Below the lowest drawers of a dresser, the frame and a beam under it would be in plain view, and a panel has to hide them between two 15 mm thick stiles that stand 1,502 mm apart. Measured from the floor, the frame's front face, on which the panel sits, runs from 90 to 120 mm, the beam reaches down to 70 mm, and the drawer fronts start at 121 mm and need a gap of 2 to 5 mm. A floor sweeper 50 mm high must pass beneath. Dowels of 8 mm stand 9 mm out of the frame at 103 mm height, 200 and 600 mm to each side of the middle; the shop makes 3,000 a year.

Height is the main choice. The upper edge lies at 117 mm, which gives a 4 mm gap under the drawers. The lower edge lies at 65 mm, 5 mm below the beam and 15 mm above the sweeper. That makes the panel 52 mm high.

It is 15 mm MDF, as thick as the stiles, so the painted front is one plane. It fills the 1,502 mm between them.

The panel overlaps the frame by 27 mm, from 90 to 117 mm, and is glued there. Four dowels place it and help the glue against a kick. Their holes are 9.5 mm deep and leave 5.5 mm, so nothing shows at the front. Sawing and one drilling jig finish the shape.

The model, in CadQuery:

```python
"""Base rail. The origin is the middle of its underside, 65 mm above the floor; the front faces -Y."""

import cadquery as cq

WIDTH = 1626
BOARD = 15
STILE_W = 62
BASE_Z, BASE_H = 65, 52
STILE_X = WIDTH / 2 - STILE_W
DOWEL_D = 8
DOWEL_IN = 9
BASE_DOWEL_X = (-600, -200, 200, 600)
BASE_DOWEL_Z = 103

BASE_RAIL = (2 * STILE_X, BOARD, BASE_H)

sockets = (
    cq.Workplane("XZ", origin=(0, BOARD / 2, 0))
    .pushPoints([(x, BASE_DOWEL_Z - BASE_Z) for x in BASE_DOWEL_X])
    .circle(DOWEL_D / 2)
    .extrude(DOWEL_IN + 0.5)
)

result = cq.Workplane("XY").box(*BASE_RAIL, centered=(True, True, False)).cut(sockets)
```
